- Holds an upright gearmotor behind a welding column, so that its pinion drives a fixed toothed ring.
- Datum: slew axis, y to the rear, z = 0 on top of the turntable. The turntable ends at y = 395.
- Turntable threads: M16 at x = ±168, y = 302 and 368.
- Gearmotor: axis at y = 435; spigot 200 across; six M10 on a circle of 230. It must shift by at least 1 mm to set the tooth play.
- Pinion: pitch radius 54, middle of its teeth at z = -50; 490 N m, so 9.1 kN at the teeth.
- Keep reachable from above: a socket way, 30 across, at (119, 327), and a grease nipple at (39, 294).
- A block sensor screws on with two M5 at x = -150, y = 326 and 344.
- Keep clear of the column foot, which ends at y = 270, and of an M20 screw at (-218, 350).
- A pinion guard, 160 wide, is welded underneath, its back at y = 513.
- 60 a year.

The pinion hangs below and behind the turntable's edge, so the bracket is a flat shelf: S235 plate, 20 thick, 390 x 295, laser-cut, then drilled and tapped.

The tooth force acts 60 mm below the plate's middle and twists the shelf with 9.1 x 0.06 = 0.55 kN m. The strips beside the spigot hole take this as about 1.9 kN up and down. Over 67 mm from the rear bolts, each strip of 95 x 20 sees some 20 MPa.

The bolt holes are 19 for M16. That gives 1.5 mm of shift each way to set the tooth play, and friction under the bolts then holds the position. The spigot hole is 200.4, so the gearmotor stays centred on the bracket and both move together.

A 30 mm hole keeps the socket way open. A 24 mm slot from the front edge leaves room for the grease gun. The rear corners carry nothing and are cut off by 100 mm.

CAD program (CadQuery, mm):

```python
"""Slew bracket. Its wide bolt holes set the backlash, at the ring's marked high tooth.
The origin is on the gearmotor's axis, 435 behind the slew axis; z = 0 is the underside, which lies on the turntable."""

import math
import cadquery as cq

RING_MODULE = 6
RING_TEETH = 126
RING_SHIFT = 0.5
OUTER_CIRCLE = 696
SOCKET_HOLE, SOCKET_ANGLE, GREASE_R, GREASE_ANGLE = 30, 70, 297, 82.5  # ways to the outer ring bolts and to the raceway
SLEW_TEETH = 18
SLEW_Y = RING_MODULE * ((RING_TEETH + SLEW_TEETH) / 2 + RING_SHIFT)
SLEW_CIRCLE = 230
SLEW_SPIGOT = 200
BRACKET_W, BRACKET_T, BRACKET_FRONT, BRACKET_BACK, BRACKET_HOLE = 390, 20, 275, 570, 19
BRACKET_BOLTS = [(s * 168, y) for s in (-1, 1) for y in (302, 368)]
LOCK_SENSOR_AT = (-166, 335)
LOCK_SENSOR_HOLES = [(16, -9), (16, 9)]


def polar(r, degrees):
    return r * math.cos(math.radians(degrees)), r * math.sin(math.radians(degrees))


SOCKET_AT, GREASE_AT = polar(OUTER_CIRCLE / 2, SOCKET_ANGLE), polar(GREASE_R, GREASE_ANGLE)

result = (
    cq.Workplane("XY")
    .moveTo(0, (BRACKET_FRONT + BRACKET_BACK) / 2 - SLEW_Y)
    .rect(BRACKET_W, BRACKET_BACK - BRACKET_FRONT)
    .extrude(BRACKET_T)
    .edges("|Z and >Y")
    .chamfer(100)
    .faces(">Z")
    .workplane(origin=(0, 0, 0))
    .hole(SLEW_SPIGOT + 0.4)
    .pushPoints([polar(SLEW_CIRCLE / 2, 60 * k) for k in range(6)])
    .hole(10)
    .pushPoints([(x, y - SLEW_Y) for x, y in BRACKET_BOLTS])
    .hole(BRACKET_HOLE)
    .pushPoints([(SOCKET_AT[0], SOCKET_AT[1] - SLEW_Y)])
    .hole(SOCKET_HOLE)
    .pushPoints([(LOCK_SENSOR_AT[0] + x, LOCK_SENSOR_AT[1] + y - SLEW_Y) for x, y in LOCK_SENSOR_HOLES])
    .hole(5)
    .pushPoints([(GREASE_AT[0], BRACKET_FRONT - SLEW_Y)])
    .slot2D(2 * (GREASE_AT[1] - BRACKET_FRONT) + 24, 24, 90)  # room for the grease gun
    .cutThruAll()
)
```
